Keg posts are unscrewed for cleaning again and again, so the plastic lid of a fermenter needs a lasting thread for each. This piece carries that thread. Heights are from the lid's top face.

- Post: female 19/32-18 thread (15.08 mm, pitch 1.411 mm), 8 mm deep, whose end lands on the lid.
- Lid: glass-filled polypropylene, 8 mm thick here. A plastic boss runs up through this piece to 10.5 mm. Its hole widens upwards from 8.3 to 8.6 mm, and it needs at least 1.4 mm of wall.
- Gas pressure lifts the post with up to 62 N on test.
- The post is tightened and loosened with a spanner; this piece may neither turn nor pull out.
- Beer and cleaner, 0 to 45 °C.
- 20,000 a year.

A thread for frequent use next to steel posts should be steel too, so this is a sleeve turned from 304 stainless bar, passivated and moulded into the lid.

It stands 7 mm above the lid, 1 mm less than the post's thread is deep, so the post's end lands first. The 11.5 mm bore leaves the boss more than 1.4 mm of wall.

A 17 mm shoulder, 1 mm thick, lies flush with the lid's face. Under it the sleeve narrows to 13.2 mm for 2.2 mm and widens again to a 2 mm foot. The plastic flows into this neck and locks the sleeve in. Without the shoulder the thread would open into the neck, and plastic would run up it and keep the post from screwing down. In the mould the thread stands in a plain pocket, whose rim closes on the shoulder and whose floor closes on the sleeve's top. The 7 mm between these two faces is held to ±0.02 mm, which leaves too small a gap for the plastic. The lid's designer is asked for this pocket, 7 mm deep, and for room for the shoulder. Above the shoulder a relief, 1.5 mm long and 13.2 mm across, lets the threading tool run out; 4.6 mm of full thread remain, over three turns.

The foot's ledge has 42 mm², so 62 N presses on it with 1.5 MPa. Tightening the post pulls far harder: 2 Nm gives about 2 / (0.2 × 0.01508) = 660 N. The post's end is 16.6 mm wide and lands on the steel shoulder only, so this pull stays within the sleeve. If the post landed on the plastic, the ledge would take 16 MPa, and at 10 Nm 79 MPa, which could tear the sleeve out. The post seals on an O-ring and needs no force beyond that, so it must be tightened to no more than 2 Nm. The round foot must also be knurled to resist the spanner; the knurl is not drawn. Its rim has 95 mm², so 2 Nm shears the plastic round it with 2 / 0.00754 / 95 = 2.8 MPa. The foot ends 5.2 mm deep, with 2.8 mm of plastic under it.

A 0.9 mm chamfer at the top starts the post's thread.

The part in CadQuery (millimetres):

```python
"""Post insert. A threaded sleeve; its shoulder, neck and knurled foot lie in the lid's plate."""

import cadquery as cq

INSERT_H, INSERT_BORE, INSERT_NECK_D, INSERT_NECK_L, INSERT_FOOT_L = 7, 11.5, 13.2, 2.2, 2
SHOULDER_D, SHOULDER_T = 17, 1  # the mould closes on its top face, and the post lands there
RELIEF_L = 1.5  # run-out for the threading tool
POST_THREAD = 15.08

insert = (
    cq.Workplane("XY", origin=(0, 0, -SHOULDER_T - INSERT_NECK_L - INSERT_FOOT_L))
    .circle(POST_THREAD / 2)
    .circle(INSERT_BORE / 2)
    .extrude(INSERT_H + SHOULDER_T + INSERT_NECK_L + INSERT_FOOT_L)
    .faces(">Z")
    .edges(cq.selectors.RadiusNthSelector(-1))
    .chamfer(0.9)
)

# From the thread's relief down to the foot; the shoulder then parts relief and neck
neck_groove = (
    cq.Workplane("XY", origin=(0, 0, RELIEF_L))
    .circle(POST_THREAD / 2 + 0.5)
    .circle(INSERT_NECK_D / 2)
    .extrude(-RELIEF_L - SHOULDER_T - INSERT_NECK_L)
)

shoulder = (
    cq.Workplane("XY")
    .circle(SHOULDER_D / 2)
    .circle(INSERT_BORE / 2)
    .extrude(-SHOULDER_T)
)

result = insert.cut(neck_groove).union(shoulder)
```
